Inside the skirt, four leaning 20 mm steel tubes need tying together at 587 mm above the floor. Coordinates from the robot's centreline, y to the rear. There, the front tubes are at (±80, -70), leaning 11.8 degrees back, and the rear ones at (±109, 121), leaning 6.9 degrees, mostly inward.

The waist actuator's lug, 8 mm thick with a 20 mm tab, stands at (0, -15) and presses down with up to 2,200 N. A printer shelf with 5.5 mm holes sits on top at (122, -54) and (138, -26). Cheek screws 120 mm higher, at (±37, 40) and (±37, 90), are driven from below. A cable loom climbs within x = ±31 from y = 108 back, and one lead rises at (62, 50) through a push-in grommet for a 20 mm hole. Forty a year, indoors.

A flat plate ties all four tubes and carries the lug, so this is one laser-cut piece of 5 mm S235, welded in and painted with the frame. Its corners are notched to lie against the tubes. A leaning tube cuts a flat plate in a longer shape, so the notches are 21.5 mm in front and 20.8 behind.

The lug's 2,200 N bends the plate over a span of about 180 mm: 2,200 x 180/4 = 99 N m. Across the middle some 150 mm of plate is left, 150 x 5²/6 = 625 mm³, so about 160 MPa on average, under the steel's 235.

The tab drops into a slot that places it for welding. The sides bulge outward to reach the shelf's two M5 threads. Four 12 mm holes let the driver through to the cheek screws, and a 64 mm notch, open to the rear, passes the loom.

The model, in CadQuery:

```python
"""Upper hoop. x and y are the robot's; z = 0 is the plate's underside, 587 mm above the floor."""

import math
import cadquery as cq

WAIST_Y = 65
PLATE_Z, PLATE_T = 70, 8
FLOOR_Z = PLATE_Z + PLATE_T
TUBE_D = 20
FRAME_T = 5
FOOT_T = 8
FRAME_POSTS = {"front": ((80, -175), (80, -45)), "rear": ((168, 105), (95, 125))}  # at the foot, at the top
HIGH_HOOP_Z = 587
TOP_PLATE_Z = 711
GROMMET_HOLE = 20
SHELF_SCREWS, DRIVER_HOLE = [(122, -54), (138, -26)], 12
CHEEK_X = 32
CHEEK_T = 10
CHEEK_PITCH = 50
LEVER = 80
LEVER_T = 8
LOOM_Y = 118
Z = cq.Vector(0, 0, 1)


def corners(w, h, x=0, y=0):
    return [(x + i * w / 2, y + j * h / 2) for i in (-1, 1) for j in (-1, 1)]


def window(xs, ys, r):
    return (
        cq.Workplane("XY")
        .center(sum(xs) / 2, sum(ys) / 2)
        .rect(xs[1] - xs[0], ys[1] - ys[0])
        .extrude(FRAME_T)
        .edges("|Z")
        .fillet(r)
    )


def both_sides(points):
    return [*points, *((-x, y) for x, y in reversed(points))]


CHEEK_SCREWS = corners(2 * CHEEK_X + CHEEK_T, CHEEK_PITCH, 0, WAIST_Y)


def frame_line(which):
    (x0, y0), (x1, y1) = FRAME_POSTS[which]
    return cq.Vector(x0, y0, FLOOR_Z + FOOT_T), cq.Vector(x1, y1, TOP_PLATE_Z)


def hoop_plate(z, t, bulge):
    """A plate whose corners are notched to lie against the four leaning tubes."""
    notches = []
    for which in FRAME_POSTS:
        foot, top = frame_line(which)
        lean, p = Z.getAngle(top - foot), foot + (top - foot) * ((z + t / 2 - foot.z) / (top.z - foot.z))
        notches.append((p.x, p.y, TUBE_D / math.cos(lean) + t * math.tan(lean) + 0.05))
    plate = (
        cq.Workplane("XY")
        .polyline(both_sides([notches[0][:2], bulge, notches[1][:2]]))
        .close()
        .extrude(t)
        .edges("|Z")
        .edges("<X or >X")
        .fillet(20)
    )
    for x, y, d in notches:
        plate = plate.cut(cq.Workplane("XY").pushPoints([(-x, y), (x, y)]).circle(d / 2).extrude(t))
    return plate


PIN_Y = WAIST_Y - LEVER
LUG_TAB = 20
ACTUATOR_LEAD = (62, 50)

hoop = (
    hoop_plate(HIGH_HOOP_Z, FRAME_T, (170, -62))
    .cut(window((-32, 32), (LOOM_Y - 18, 160), 12))
    .cut(window((-LEVER_T / 2 - 0.2, LEVER_T / 2 + 0.2), (PIN_Y - LUG_TAB / 2 - 0.2, PIN_Y + LUG_TAB / 2 + 0.2), 0.3))
    .faces(">Z")
    .workplane(origin=(0, 0, 0))
    .pushPoints([ACTUATOR_LEAD])
    .hole(GROMMET_HOLE)
    .pushPoints(CHEEK_SCREWS)
    .hole(DRIVER_HOLE)  # the driver's way to the cheek screws
    .pushPoints(SHELF_SCREWS)
    .hole(5)
)

result = hoop
```
